Design the lengthwise stiffener that stands under each side wall of a positioner's column, inside its sheet-metal base. It bridges two cross ribs whose facing sides are 526 mm apart; the ribs are 116 mm high and their tops touch the underside of the base's top sheet. Two threaded bars for the column's screws lie against that sheet and cross the stiffener's path. They are 40 mm wide and 20 mm thick, centred 201 and 383 mm from the front rib's face, and must stay in one piece. The column tips forward with up to 4 kNm a side, shared with the sheet. Two per machine, 300 a year.

A 5 mm top sheet alone would flex under a column that tips with 4 kNm a side, so I put a deep plate on edge beneath it. The part is laser-cut from 10 mm S235, 526 mm long to meet both ribs and 116 mm high to match them, which gives a full-height weld at each end.

The threaded bars carry the column's screws, so the web gives way to them. Two notches, 41 mm wide and 20 deep, leave 0.5 mm on each side of a bar for welding tolerance. Below them 96 mm of plate still runs through unbroken. Between the notches the upper edge lies against the top sheet. There are no lightening holes, since the notches already take the most useful metal.

The model, in CadQuery:

```python
"""Base web. Stands between the front and the rear rib, notched for the two threaded bars (pads).

Its upper edge is y = 0. x runs to the rear from midway between the ribs, so the front rib's face is x = -263.
"""

import cadquery as cq

BASE_H = 126
BASE_X = -268
BASE_T = 5
BASE_RIB_T = 10
BASE_WEB_PLAY = 1
PAD_W = 40
PAD_T = 20
FOOT_PITCH = 536
SOLE_X = 120
SOLE_PITCH = 182

notches = (
    cq.Workplane("XY")
    .pushPoints([(SOLE_X - SOLE_PITCH, 0), (SOLE_X, 0)])
    .rect(PAD_W + BASE_WEB_PLAY, 2 * PAD_T)
    .extrude(BASE_RIB_T)
)

web = (
    cq.Workplane("XY", origin=(BASE_X + FOOT_PITCH / 2, -(BASE_H - 2 * BASE_T), 0))
    .box(FOOT_PITCH - BASE_RIB_T, BASE_H - 2 * BASE_T, BASE_RIB_T, centered=(True, False, False))
    .cut(notches)
)

result = web
```
